An adjusting nut in a pipette must not be screwed out of its guide or too far in, and this small part ends its travel both ways. The nut has a neck of Ø12.6 between shoulders of Ø14, which come against the part with up to 50 N. It goes in from the side through a slot in the guide, 1.3 mm high, whose flat floor lies 6.4 mm from the axis and opens into the guide's Ø14.2 bore over a width of 6.1; the housing, bore Ø22.7, then closes over it. No tool or glue may be needed, autoclaving at 121 °C must not harm it, and 20,000 are used a year.

Guide and housing enclose the slot on all sides, so a loose flat plate is enough and nothing has to fasten it. It is 1.2 mm thick, which leaves 0.1 in the slot.

Its straight inner edge rests on the slot's floor, 6.4 from the axis. That keeps it 0.1 off the nut's neck but lets it reach 0.6 inside the shoulders' radius. They meet it on a segment of 2.3 mm², so 50 N presses with 22 MPa; PVDF, which yields near 50, carries that and stands the autoclave.

The plate is 14 mm wide. The slot opens into the bore over only 6.1, so the plate rests on the floor to either side of that opening and can't fall in against the nut. The outer edge is an arc of 11.3 mm radius, just inside the housing's bore, so the housing holds the plate in.

A two-plate injection mould, parted at half the thickness, makes it.

The part in CadQuery (millimetres):

```python
"""Stop key. Lies in the guide's slot, shut in by the housing, and ends the nut's travel both ways."""

import cadquery as cq

DRAFT = 0.009  # half a degree, on cores and walls
SNUG = 0.05  # a side, where one piece centres another
HOUSING_R = 13.6
HOUSING_TOP = 206.5
MOUTH_R = 12.5
PAD = 0.85
STOP_Z, STOP_T, STOP_Y, STEADY_T = 175.5, 1.2, 6.4, 1.5
NUT_R = 7


def bore_r(z):
    """Radius of the housing's drafted bore."""
    return MOUTH_R - DRAFT * (HOUSING_TOP - z)


def pad_r(z):
    """Radius of the housing's bore round the key, where it is narrower by PAD a side."""
    return bore_r(z) - PAD


def steady_r():
    """Radius of what centres the guide's upper end in the housing."""
    return pad_r(STOP_Z - STEADY_T) - SNUG


key = (
    cq.Workplane("XY")
    .circle(steady_r())
    .extrude(STOP_T)
    .intersect(
        cq.Workplane("XY", origin=(0, STOP_Y, 0))
        .box(2 * NUT_R, HOUSING_R, STOP_T, centered=(True, False, False))
    )
)

result = key
```
